Cables pass through the middle of a robot's first joint, through a greased gear room. This part keeps them apart from grease and turning gears.

Heights run along the joint's axis, from the fixed deck face on which the part is screwed.
- Deck: four M5 threads on a 86 mm circle; bore 72 mm from 0 to 19. The reducer's fixed bore goes on at 72 mm from 19 to 29, and the grease must be sealed in there.
- From 30 to 114, a sleeve and gear with a 72 mm bore turn round it at up to 1,200 rpm.
- From 117 to 127, a lip seal for a 65 mm shaft runs on it, at 195°/s.
- From 127 to 135 it passes a turning hole of 68 mm.
- The cable bundle is 49 mm across, and twists by 170° each way.
- Yearly need: 60.

The lip seal asks for a round, wear-resistant track, and the cables for a smooth bore. I turn the part from thick C45 tube and blacken it. That alone doesn't make the track: plain C45 has about 200 HB, and the seal asks for at least 45 HRC and a ground surface without twist. So I have the tube induction hardened to at least 45 HRC and then plunge ground to Ra 0.2 to 0.8 µm, from 112 to 132 mm above the deck face. Turning leaves 0.3 mm on the diameter there for the grinding, which comes after the blackening, so the track stays bright.

A flange of 100 × 6 mm takes the four screws. Next comes a pilot of 71.96 mm, up to 29 mm above the deck face, which centres the tube in both fixed bores. An O-ring groove at 24 mm lies in the reducer's bore, where the grease would get out.

From there the outside is 65 mm. It fits the seal and leaves 3.5 mm all round to the turning sleeve. The tube ends at 144 mm, 9 mm beyond the last hole, so cables never touch a turning edge. A bore of 58 mm gives the bundle 4.5 mm of room all round and leaves a 3.5 mm wall. Chamfers of 1 mm spare the cables, but on the outside of the tube's end one would be too short and steep for the seal. At 45° it would narrow the end to 63 mm, where a 65 mm seal needs 61 mm and a slope of 15 to 30°. The tube goes in against the lip and could fold it, and grease would then leak onto the cables. So this end has a taper of 20° to the axis, 5.5 mm long, from 65 down to 61 mm, with its edges rounded to 0.5 mm. It starts 6.5 mm above the track. At the tip it thins the wall to 1.5 mm, of which the bore's chamfer takes 1 mm.

The model, in FreeCAD:

```python
"""J1 cable tube. z = 0 is the flange's free face; the deck face lies at z = 6, and heights above it rise with z."""

import math
import FreeCAD as App
import Part
from FreeCAD import Vector


def ring(circle, count, start=0):
    """Points on a bolt circle."""
    return [polar(circle / 2, start + 360 * k / count) for k in range(count)]


def polar(radius, angle):
    return radius * math.cos(math.radians(angle)), radius * math.sin(math.radians(angle))


def spun(profile):
    """Revolves a closed profile of (diameter, z) about z."""
    points = [Vector(d / 2, 0, z) for d, z in profile]
    face = Part.Face(Part.makePolygon(points + points[:1]))
    return face.revolve(Vector(0, 0, 0), Vector(0, 0, 1), 360)


CLEARANCE = 5.5  # ISO 273
PLAY = 0.04
GROOVE = (2.7, 1.6)
J1_PASSAGE = 72
chamfer = 1

spigot = J1_PASSAGE - PLAY
groove_bottom = J1_PASSAGE - 2 * GROOVE[1]
groove_z0, groove_z1 = 30 - GROOVE[0] / 2, 30 + GROOVE[0] / 2

# The seal's track, from z = 118 to 138, is induction hardened to at least 45 HRC and then plunge ground to Ra 0.2 to 0.8. The taper at the end opens the seal's lip
outside = [
    (100 - 2 * chamfer, 0),
    (100, chamfer),
    (100, 6 - chamfer),
    (100 - 2 * chamfer, 6),
    (spigot, 6),
    (spigot, groove_z0),
    (groove_bottom, groove_z0),
    (groove_bottom, groove_z1),
    (spigot, groove_z1),
    (spigot, 35 - chamfer),
    (spigot - 2 * chamfer, 35),
    (65, 35),
    (65, 144.5),
    (61, 150),
]
inside = [
    (58 + 2 * chamfer, 0),
    (58, chamfer),
    (58, 150 - chamfer),
    (58 + 2 * chamfer, 150),
]

piece = spun(outside + inside[::-1])

taper_edges = [
    e for e in piece.Edges
    if isinstance(e.Curve, Part.Circle)
    and any(abs(e.Curve.Radius - d / 2) < 0.01 and abs(e.Curve.Center.z - z) < 0.01 for d, z in outside[-2:])
]
piece = piece.makeFillet(0.5, taper_edges)  # no sharp edge meets the seal's lip

screws = [Part.makeCylinder(CLEARANCE / 2, 6 + 2, Vector(x, y, -1)) for x, y in ring(86, 4, 45)]
result = piece.cut(screws)
Part.show(result)
```
